The track rollers of a tunnel crawler hang between two welded side plates, and the gap left at each roller end has to be filled before the bolts are tightened.

- The side plates stand 220 mm apart, give or take what welding does to them. The roller shaft is 217 mm long, so about 1.5 mm is left at each end.
- The shaft's end face is 60 mm in diameter. An M16 bolt passes through a 17.5 mm hole in the plate into the shaft's centre.
- The bolt clamps with about 100 kN.
- The roller is already hanging in place when the gap is measured and filled.
- Salt water and grit reach the joint.
- 72 a year.

The filler goes in after the roller, so it cannot be a closed washer. I make it a 60 mm square with a slot 17.5 mm wide, open at one edge, and push it in sideways until the slot's end lies round the bolt hole. The square covers the whole 60 mm shaft face apart from the slot.

That leaves about 2,150 mm² under clamp: 100 kN / 2,150 mm² = 47 MPa, which is light for steel. The corners are rounded by 8 mm.

The nominal thickness is 1.52 mm. Because the welded gap varies, the fitter picks the sheet that fills it, and the same laser outline serves every thickness. Stainless 316 needs no paint, which would creep under the bolt and loosen it, and it does not rust away in salt water.

The part in build123d (millimetres):

```python
"""Roller shim. Pushed in along its slot once the roller hangs between the plates; its thickness is picked to fill the gap."""

from build123d import *

CLEAR = {3: 3.4, 6: 6.6, 8: 9, 10: 11, 12: 13.5, 16: 17.5, 20: 22}  # clearance holes
ROLLER_SHIM = 1.52  # at each end of a roller


def outline(*points, r=0, mode=Mode.ADD):
    """A polygon in the open sketch, its corners rounded by r."""
    face = Face(Wire.make_polygon(points))
    add(face.fillet_2d(r, face.vertices()) if r else face, mode=mode)


def rect(x0, x1, y0, y1, r=0, mode=Mode.ADD):
    outline((x0, y0), (x1, y0), (x1, y1), (x0, y1), r=r, mode=mode)


def window(x0, x1, y0, y1, r=0):
    rect(x0, x1, y0, y1, r, Mode.SUBTRACT)


with BuildPart() as part:
    with BuildSketch(Plane.YZ):
        RectangleRounded(60, 60, 8)
        window(-CLEAR[16] / 2, CLEAR[16] / 2, -CLEAR[16] / 2, 50, 8)
    extrude(amount=ROLLER_SHIM / 2, both=True)

result = part.part
```
